The tool spindle of a welding robot is driven by a pair of 45 degree mitre gears. The play between their teeth shows at the welding wire, and it is set by moving one gear along the spindle.

Needed: a spacer behind that gear, 1,500 a year.
- It slips over the spindle's 14 mm nose.
- On one side it meets the gear's flat back, 31.8 mm across.
- On the other it meets the spindle's 30 mm shoulder and the inner ring of a bearing, 33.6 mm across. It must not touch the outer ring.
- Nominal thickness 0.5 mm; the mesh is to be closed to 0.02 mm of play.
- Clamped by an end screw, in grease.

Moving a 45 degree gear by 0.1 mm changes the play by about 0.05 mm (2 × tan 20° × sin 45° × 0.1). Shim strip comes in fine enough steps for that, so I use a flat ring of DC01 and let the fitter choose its thickness round the nominal 0.5 mm.

The outside is 33 mm. That reaches over the shoulder onto the bearing's inner ring, so the end screw clamps the ring too, while the outer ring stays free to stand still. The bore is 14.5 mm and clears the nose by 0.25 mm all round, enough to drop on without catching.

It is laser-cut and deburred. There are no holes or marks, so it can go in either way up.

CAD program (build123d, mm):

```python
"""Bevel shim."""

import math
from collections import namedtuple
from build123d import *

STOCK = 3
EDGE = 0.5
SHIM_T = 0.5  # nominal; each shim is chosen at assembly, to set a preload or a backlash
PITCH = {3: 0.5, 4: 0.7, 5: 0.8, 6: 1, 8: 1.25, 10: 1.5, 12: 1.75, 16: 2}
DRILL_POINT = 140
CENTRE = [(0, 0)]
PLANES = {"X": Plane.YZ, "Y": Plane.XZ, "Z": Plane.XY}
Bore = namedtuple("Bore", "way level points d depth cored stock fit", defaults=(0, 0, False))
Pad = namedtuple("Pad", "way level points size stock", defaults=(STOCK,))
Drilled = namedtuple("Drilled", "way level points d depth reamed tip", defaults=(False, DRILL_POINT))
Tapped = namedtuple("Tapped", "way level points d depth pitch", defaults=(0,))
LeadIn = namedtuple("LeadIn", "way level points d")  # the cone that eases an O-ring into its bore
Keyseat = namedtuple("Keyseat", "way level points width length depth turn", defaults=(90,))
PAD_CORNER = 10
LEAD_L, LEAD_ANGLE = 2, 30


def unit(way):
    return Vector(*((way[-1] == axis) * (-1 if way[0] == "-" else 1) for axis in "XYZ"))


def point(axis, level, at=(0, 0)):
    k = "XYZ".index(axis[-1])
    return Vector(*at[:k], level, *at[k:])


def spot(way, level, at=(0, 0), turn=0):
    """A place on a face, with z out of it."""
    return Plane(point(way, level, at), PLANES[way[1]].x_dir, unit(way)).location * Rot(0, 0, turn)


def spots(feature, lift=0):
    return [spot(feature.way, feature.level, at) * Pos(0, 0, lift) for at in feature.points]


def outline(corners, inset=0):
    """A polygon of (u, v, corner radius), moved inward by inset."""
    if sum(a[0] * b[1] - a[1] * b[0] for a, b in zip(corners, corners[1:] + corners[:1])) < 0:
        corners = corners[::-1]
    moved = []
    for a, b, c in zip(corners[-1:] + corners, corners, corners[1:] + corners[:1]):
        come, go = (Vector(*b[:2]) - Vector(*a[:2])).normalized(), (Vector(*c[:2]) - Vector(*b[:2])).normalized()
        inward = Vector(0, 0, 1).cross(come + go) / (1 + come.dot(go))
        moved.append((Vector(*b[:2]) + inward * inset, b[2] and max(b[2] - inset * math.copysign(1, come.cross(go).Z), 1)))
    with BuildSketch() as sketch:
        Polygon(*[(p.X, p.Y) for p, _ in moved], align=None)
        for p, radius in moved:
            if radius:
                fillet(sketch.vertices().sort_by_distance(p)[0], radius)
    return sketch.face()


def revolved(outside, inside=()):
    """A solid about z from lines of (diameter, z)."""
    inside = inside or [(0, outside[0][1]), (0, outside[-1][1])]
    with BuildPart() as part:
        with BuildSketch(Plane.XZ):
            Polygon(*[(d / 2, z) for d, z in dict.fromkeys([*outside, *inside[::-1]])], align=None)
        revolve()
    return part.solid()


def drill_tip(d, angle=DRILL_POINT):
    return d / 2 / math.tan(math.radians(angle / 2))


def pilot(hole):
    """Diameter and full depth of the drill that starts a hole."""
    if isinstance(hole, Tapped):
        pitch = hole.pitch or PITCH[hole.d]
        return round(hole.d - pitch + 0.01, 1), hole.depth + 2.5 * pitch
    return (hole.d - 0.2, hole.depth + (1 if hole.tip == DRILL_POINT else 0.5)) if hole.reamed else (hole.d, hole.depth)


def cutter(feature):
    """What one feature takes away, with its face at z = 0: a hole below it, stock above it."""
    if isinstance(feature, Bore):
        mouth = feature.d + 2 * EDGE * feature.fit
        lead = [(feature.d, -EDGE), (mouth, 0)] if feature.fit else []
        return revolved([(feature.d, -feature.depth), *lead, (mouth, feature.stock)])
    if isinstance(feature, LeadIn):
        return revolved([(feature.d, -LEAD_L), (feature.d + 2 * LEAD_L * math.tan(math.radians(LEAD_ANGLE)), 0)])
    if isinstance(feature, (Drilled, Tapped)):
        d, depth = pilot(feature)
        return revolved([(0, -depth - drill_tip(d, getattr(feature, "tip", DRILL_POINT))), (d, -depth), (d, -feature.depth), (feature.d, -feature.depth), (feature.d, 0)])
    with BuildPart() as part:
        with BuildSketch():
            if isinstance(feature, Pad):
                RectangleRounded(*feature.size, PAD_CORNER)
            else:
                SlotOverall(feature.length, feature.width, rotation=feature.turn)
        extrude(amount=feature.stock if isinstance(feature, Pad) else -feature.depth)
    return part.solid()


def machine(features):
    """Cuts faces, seats and holes out of the part that is being built."""
    for kinds in ((Pad, Bore), (LeadIn, Drilled, Tapped, Keyseat)):
        if tools := [place * tool for feature in features if isinstance(feature, kinds) for tool in [cutter(feature)] for place in spots(feature)]:
            add(tools, mode=Mode.SUBTRACT)


SPINDLE_NOSE = 14
Flat = namedtuple("Flat", "thickness rim holes windows cuts", defaults=((), (), ()))


def flat_face(sizes):
    with BuildSketch() as sketch:
        if isinstance(sizes.rim, list):
            add(outline(sizes.rim))
        else:
            Circle(sizes.rim / 2)
        for d, points in sizes.holes:
            with Locations(*points):
                Circle(d / 2, mode=Mode.SUBTRACT)
        for window in sizes.windows:
            add(outline(window), mode=Mode.SUBTRACT)
    return sketch.face()


BEVEL_SHIM = Flat(SHIM_T, 33, [(SPINDLE_NOSE + 0.5, CENTRE)])
sizes = BEVEL_SHIM

with BuildPart() as part:
    extrude(flat_face(sizes), sizes.thickness, dir=(0, 0, 1))
    machine(sizes.cuts)

result = part.part
```
